We need the long side of a drone's parcel cage, 120 a year. It must stop a stiff carton that leans on it with up to 60 N, and weigh little. Measure y from the cage's middle and z from the ground, in mm.

- End walls, 2 thick, centred on y ±147: 10 mm tabs at z 57.5 and 117.5, M3 screws at z 28, 87.5 and 147. Their hinge ears reach up to z 21.
- Two 16 mm tubes pass through at y ±166, z 14.
- Each foot bolts on from outside at y ±159.25, z 25.7, into an M3 press-in nut (4.2 hole).
- A turning hinge shaft, 8 in diameter, runs directly below the wall at z 14. Beyond the end wall at +y it carries a lever, whose hub is 11 in diameter and lies between y 150.9 and 155.3.
- A hood rests on the top edge at z 156.

Used outdoors in rain.

All the joints lie in one plane and the neighbours bring their own tabs, so a flat plate is enough: 2 mm phenolic laminate, routed in one set-up.

The lower edge is set by what moves beneath it. It runs at z 18.5, half a millimetre above the hinge shaft, and steps up to z 22 near the ends to clear the hinge ears by 1 mm. From each lower corner a strut reaches out to the tube and ends in an eye 22 mm across. Round its 16.3 mm hole 2.85 mm of laminate remains, and 1.35 mm on the cage side, where the eye is cut flat at y 156.5 to clear the lever's hub by 1.2 mm.

The ends stand 3 mm beyond the end walls, which keeps 2.4 mm of material outside the corner screws.

Most of the rest is cut away in rounded slots to save mass. A carton only needs strips to lean on: between the level slots they are 3.5 mm wide, and in the bottom row 7.6 mm.

The model, in CadQuery:

```python
"""Side wall, drawn flat: x here is the brief's y, and y here is its z."""

import math
import cadquery as cq

PLATE = 2
M3_CLEAR = 3.2
PRESS_NUT_HOLE = 4.2
TAB = 10
TAB_PLAY = 0.2
SKID_Y = 166
SKID_Z = 14
EYE_R = 11
LEG_CLEAR = 156.5
SKID_FIT = 16.3
FOOT_BOLT_R = 13.5
FOOT_BOLT_ANGLE = 120
CAGE_Y = 146
CAGE_TOP = 156
WALL_Y = CAGE_Y + PLATE
CORNER_SCREWS, CORNER_TABS = (28, 87.5, 147), (57.5, 117.5)
HINGE_Z = 14
HINGE_BAR = 8
SIDES = (1, -1)


def polar(radius, angle):
    return radius * math.cos(math.radians(angle)), radius * math.sin(math.radians(angle))


def mirrored(half):
    """The closed outline of which this is the half at +x."""
    return [*half, *[(-x, y) for x, y in half[::-1] if x]]


def slot(sketch, a, b, width):
    angle = math.degrees(math.atan2(b[1] - a[1], b[0] - a[0]))
    return sketch.moveTo((a[0] + b[0]) / 2, (a[1] + b[1]) / 2).slot2D(math.dist(a, b) + width, width, angle)


def slot_pair(sketch, a, b, width):
    for side in SIDES:
        sketch = slot(sketch, (side * a[0], a[1]), (side * b[0], b[1]), width)
    return sketch


FOOT_BOLT = (SKID_Y + polar(FOOT_BOLT_R, FOOT_BOLT_ANGLE)[0], SKID_Z + polar(FOOT_BOLT_R, FOOT_BOLT_ANGLE)[1])

joint, edge, sill = CAGE_Y + PLATE / 2, WALL_Y + 3, HINGE_Z + HINGE_BAR / 2 + 0.5
outline = mirrored([(136.5, sill), (141.5, 22), (LEG_CLEAR, 22), (LEG_CLEAR, SKID_Z - 5), (SKID_Y, SKID_Z - 5), (SKID_Y + 5, 22), (edge, 46), (edge, CAGE_TOP)])
eyes = (
    cq.Workplane("XY")
    .pushPoints([(-SKID_Y, SKID_Z), (SKID_Y, SKID_Z)])
    .circle(EYE_R)
    .extrude(PLATE)
    .cut(cq.Workplane("XY").rect(2 * LEG_CLEAR, 100).extrude(PLATE))
)

slots = cq.Workplane("XY")
for z in CORNER_TABS:
    slots = slot_pair(slots, (joint, z - TAB / 2), (joint, z + TAB / 2), PLATE + TAB_PLAY)
slots = slot_pair(slots, (151, 38.5), (154.5, 32.5), 3.5)
for k in range(7):  # the short bottom row
    slots = slot_pair(slots, (9.4 + 19 * k, 27), (9.3 + 18.6 * k, 33), 11)
for k in range(6):  # the fan
    slots = slot_pair(slots, (9 + 18 * k, 50), (7.5 + 14.6 * k, 82 + 4.1 * k), 10.5)
for k, start in enumerate((113, 109, 105, 101, 97, 98, 104)):  # level slots at the ends
    slots = slot_pair(slots, (start, 52 + 12 * k), (132.5, 52 + 12 * k), 8.5)
for row, start, end in ((0, 7, 88), (1, 7, 60), (1, 73, 128), (2, 7, 42), (2, 55, 80), (3, 7, 30)):  # the chevron
    slots = slot_pair(slots, *[(y, 95.5 + 14 * row + 0.28 * y) for y in (start, end)], 9.5)

wall = (
    cq.Workplane("XY")
    .polyline(outline)
    .close()
    .extrude(PLATE)
    .edges("|Z")
    .fillet(2)
    .union(eyes)
    .cut(slots.extrude(PLATE))
)
for points, d in (
    ([(SKID_Y, SKID_Z)], SKID_FIT),
    ([FOOT_BOLT], PRESS_NUT_HOLE),
    ([(joint, z) for z in CORNER_SCREWS], M3_CLEAR),
):
    both = [(side * x, y) for side in SIDES for x, y in points]
    wall = wall.cut(cq.Workplane("XY").pushPoints(both).circle(d / 2).extrude(PLATE))

result = wall
```
